Carries the control gear in an electrical cabinet. Datum: the plate's middle, x across, y up.
- Cabinet opening: 465 x 861; the loaded plate goes in through it.
- Four M8 bolts at x = −40 and 180, y = ±390, on spacers.
- Devices on two M4 screws each, one above the other (x, y of the middle / pitch):
  - drives: −150, −75, 0, 75 and 150, all at y 270 / 172
  - PLC: −90, 50 / 102
  - supply: 70, 50 / 132
  - relay: 150, 50 / 112
  - breaker: 150, −150 / 97
  - filter: 50, −150 / 122
  - contactor: −60, −150 / 97
  - terminals: 0, −300 / 62
- Two wiring ducts at y = 150 and −55, screws at x = ±190.
- Gear weighs about 10 kg. The cabinet rides on a moving column.
- The plate is part of the earth path and takes a weld stud.
- No access behind it.
- 20 a year.

The gear is wired on the bench, so the plate must pass the opening fully loaded. At 440 x 830 it has 12 to spare at each side and 15 at top and bottom.

With no access behind, all 28 device screws need threads in the plate. Four millimetres of S235 gives an M4 screw nearly six turns, so no nuts or inserts are needed. A 1.5 mm sheet would need them. Steel also takes the welded earth stud, and zinc plating instead of paint leaves bare metal contact under every device.

The blank is laser cut with all its holes in one setting, then tapped. Corners have a 5 radius so that they do not catch on the opening's edge on the way in.

Four 9 mm holes take the M8 bolts. They sit 70 off the middle, as the supports do, and the plate overhangs them by 180 on one side.

The model, in CadQuery:

```python
"""Mounting plate."""

import cadquery as cq


def grid(dx, dy, nx=2, ny=2, at=(0, 0)):
    """A centred rectangular pattern."""
    return [(at[0] + (i - (nx - 1) / 2) * dx, at[1] + (k - (ny - 1) / 2) * dy) for i in range(nx) for k in range(ny)]


CLEARANCE = {3: 3.4, 4: 4.5, 5: 5.5, 6: 6.6, 8: 9, 10: 11, 12: 13.5, 16: 17.5}
COLUMN_Y = 1110
CABINET_Y = 1180
CABINET_BOLTS = grid(220, 780, at=(CABINET_Y - COLUMN_Y, 0))
CHASSIS_W = 440
CHASSIS_H = 830
CHASSIS_T = 4
DRIVE = dict(h=160, at=grid(75, 0, 5, 1, (0, 270)))
PLC = dict(h=90, at=[(-90, 50)])
SUPPLY = dict(h=120, at=[(70, 50)])
SAFETY_RELAY = dict(h=100, at=[(150, 50)])
BREAKER = dict(h=85, at=[(150, -150)])
FILTER = dict(h=110, at=[(50, -150)])
CONTACTOR = dict(h=85, at=[(-60, -150)])
TERMINALS = dict(h=50, at=[(0, -300)])
DUCT_L = 400
DUCT_AT = [(0, 150), (0, -55)]


def shifted(points, offsets):
    return [(x + dx, y + dy) for dx, dy in offsets for x, y in points]


def ear_holes(device):
    return grid(0, device["h"] + 12, 1)


def control_gear_screws():
    devices = (DRIVE, PLC, SUPPLY, SAFETY_RELAY, BREAKER, FILTER, CONTACTOR, TERMINALS)
    return [p for device in devices for p in shifted(ear_holes(device), device["at"])] + shifted(grid(DUCT_L - 20, 0, 2, 1), DUCT_AT)


result = (
    cq.Workplane("XY")
    .box(CHASSIS_W, CHASSIS_H, CHASSIS_T, centered=(True, True, False))
    .edges("|Z")
    .fillet(5)
    .faces(">Z")
    .workplane(origin=(0, 0, CHASSIS_T))
    .pushPoints(CABINET_BOLTS)
    .hole(CLEARANCE[8])
    .faces(">Z")
    .workplane(origin=(0, 0, CHASSIS_T))
    .pushPoints(control_gear_screws())
    .hole(4)
)
```
